- Closes the front electronics bay of a pallet robot off from the drive compartment. Heights are from the floor, x from the robot's middle.
- Side walls: 6 mm thick, inner faces at x ±218.
- Bay floor's top at 42, deck's underside at 310.
- The drive compartment's floor meets it at 186 to 190.
- A bar 40 wide and 15 high runs under the deck at x 0 and rests here with about 330 N.
- An 80 mm square fan sits at x 0, height 88, with M4 threads on a 71.5 mm square.
- 18 leads of up to 10 mm pass below the compartment floor, in sealing grommets that take seven leads each and need a 44 mm hole. Moving cable loops fill x ±85.
- Indoor dust and dripping water.
- 400 a year.

This is a flat wall with holes, so I cut it by laser from 4 mm S235 and weld it into the frame, with which it is powder coated.

Tabs at heights 60 to 90 and 286 to 302 set it in the side walls. They end 0.5 mm short of the walls' outer faces, which leaves room to weld them shut. Two slots take the compartment floor's tabs, and a notch in the top edge takes the bar. 330 N on 40 x 4 mm of edge is only 2 MPa.

Four 44 mm holes give 28 ways for 18 leads. They stand in pairs at x ±120 and ±175, outside the moving loops, with 11 mm of steel between neighbours. At height 161 their tops end 3 mm under the compartment floor, where a grommet's soft lip may have to bend a little. The fan blows through a 74 mm hole.

CAD program (OpenSCAD, mm):

```openscad
// Bulkhead.

$fn = 96;

DECK_Z = 310;
SEAM_X = 224;
WALL_T = 6;
FLOOR_T = 4;
WALL_X = SEAM_X - WALL_T;
WALL_Z = 42;
BULKHEAD_Y = 360;
SHELF_TOP = 190;
FLOOR_Z = SHELF_TOP - FLOOR_T;
BAR_T = 15;
SPINE_W = 40;
GROMMET_HOLE = 44;
FRONT_GROMMETS = [for (x = [-175, -120, 120, 175]) [x, 161]];  // beside the moving cable loops
FAN = 80;
FAN_PITCH = 71.5;
FAN_Z = 88;
// tabs set each plate in its neighbour; they end short of its far face, and are welded shut there
TAB_PLAY = 0.25;
TAB_SHORT = 0.5;
BULKHEAD_TABS = [[60, 90], [286, 302]];
FLOOR_TABS = [[50, 90]];
CLEAR_M4 = 4.5;  // ISO 273, medium
SIDES = [1, -1];
BAR_Z = DECK_Z - BAR_T;

// A rectangle between two values on each axis.
module block(xs, zs) {
    translate([xs[0], zs[0]])
        square([xs[1] - xs[0], zs[1] - zs[0]]);
}

// The room for a tab, with its play.
module slot(xs, zs) {
    offset(delta = TAB_PLAY / 2)
        block(xs, zs);
}

// The plate's outline, with x across and z up.
module profile() {
    difference() {
        union() {
            block([-WALL_X, WALL_X], [WALL_Z, DECK_Z]);
            // each pair of side tabs is one strip across the plate
            for (zs = BULKHEAD_TABS)
                block([-SEAM_X + TAB_SHORT, SEAM_X - TAB_SHORT], zs);
        }

        // floor tabs
        for (xs = FLOOR_TABS, side = [0, 1])
            mirror([side, 0])
                slot(xs, [FLOOR_Z, SHELF_TOP]);

        // spine, open at the deck
        slot([-SPINE_W / 2, SPINE_W / 2], [BAR_Z + TAB_PLAY / 2, DECK_Z]);

        // grommets
        for (p = FRONT_GROMMETS)
            translate(p)
                circle(d = GROMMET_HOLE);

        // fan and its screws
        translate([0, FAN_Z]) {
            circle(d = FAN - 6);
            for (sx = SIDES, sz = SIDES)
                translate([sx * FAN_PITCH / 2, sz * FAN_PITCH / 2])
                    circle(d = CLEAR_M4);
        }
    }
}

translate([0, BULKHEAD_Y + FLOOR_T, 0])
    rotate([90, 0, 0])
        linear_extrude(height = FLOOR_T)
            profile();
```
